- Seals one upright side of an air shower's door against draught and dust.
- It sits on the frame's stop and the floor's end, a flush stainless face 15 wide, edges rounded to 2.5. The shut door stands 5 in front of that face. Under the stop the floor's upper edge is rounded to 4.5, which leaves a notch across the face from 40.5 to 45 above the room floor.
- Heights from the room floor: the door runs from 5 to 2012. The seals across its foot and head have their outer edges at 30 and 2011, and must meet this one without a gap.
- At the lock side the door closes square to the face, at the hinge side mostly sideways.
- The closer can spare about 4.5 N along the lock side.
- While the booth blows, pressure is higher on the passage side.
- Opened and shut 200 times a day; wiped with detergent or alcohol; 5 to 40 °C.
- It must be replaceable on site without tools for metal.
- Quantity: 1,200 a year.

With only 4.5 N for nearly 2 m of seal, a solid strip is too stiff. A lip that bends needs far less, so I use a V profile in EPDM sponge: a foot 9 wide and a lip 1.2 thick, leaning at 40°.

It stands 7 high when free and is bent to 5 by the door, so 2 of travel takes up unevenness in leaf and frame. I estimate about 2 N a metre, or 4 N for this length; to be measured.

The V opens toward the passage. Pressure from the blowing then pushes the lip onto the door. Rubbing at the hinge side is to be tested, and so is whether the lip turns over there, as the closing door slides against its tip.

The profile is extruded with adhesive on its foot and mitred at 45° at both ends. It is 1981 long at the lip's root, from 30 to 2011, and 1963 at the open side. With square ends the cross seals butt against the open side of the V, and each end leaves a hole of about 9 mm² past them, where no gap is allowed. I ask the cross seals' designer for the same mitres, 9 longer at each end: 901 at the root and 883 at the open side. The corners close only with both seals mitred, and are then glued. A worn seal is cut free at its corners with a knife and peeled off, and a new one stuck on and glued there. The notch under the stop must be filled flush with MS polymer sealant, and this left to cure, before the first seal goes on, or air passes behind the foot. Silicone won't do, as the foot's adhesive doesn't hold on it.

The part in CadQuery (millimetres):

```python
"""Upright door seal. z runs along it from its middle, 1020.5 above the room floor; the door lies toward -y."""

from math import cos, radians, sin, tan
import cadquery as cq

HEIGHT = 2100
ROOF_H = 85
CEILING = HEIGHT - ROOF_H
SEAL_W = 9
SEAL_H = 7
SEAL_WALL = 1.2
SEAL_LEAN = 40
DOOR_Z = (5, CEILING - 3)
SEAL_Z = (30, DOOR_Z[1] - 1)


def length(span):
    return span[1] - span[0]


def seal_section():
    """The corners of a V profile: its foot lies on y = 0, and its lip leans in from the edge on +x."""
    edge, lean = SEAL_W / 2, radians(SEAL_LEAN)
    tip = edge - (SEAL_H - SEAL_WALL) / tan(lean)
    return [(edge, 0), (-edge, 0), (-edge, -SEAL_WALL), (edge - SEAL_WALL / sin(lean), -SEAL_WALL),
            (tip - SEAL_WALL * sin(lean), SEAL_WALL * cos(lean) - SEAL_H), (tip, -SEAL_H), (edge, -SEAL_WALL)]


size = length(SEAL_Z)

# Both ends are mitred at 45 degrees: the full size at the lip's root, and 2 * SEAL_W less at the open side.
half = (size - SEAL_W) / 2  # half the length along the middle of the foot
outline = [(-SEAL_W, half - SEAL_W), (SEAL_W, half + SEAL_W), (SEAL_W, -half - SEAL_W), (-SEAL_W, SEAL_W - half)]  # wider than the seal
mitred = cq.Workplane("XZ").polyline(outline).close().extrude(2 * SEAL_H, both=True)

result = cq.Workplane("XY").polyline(seal_section()).close().extrude(size, both=True).intersect(mitred)
```
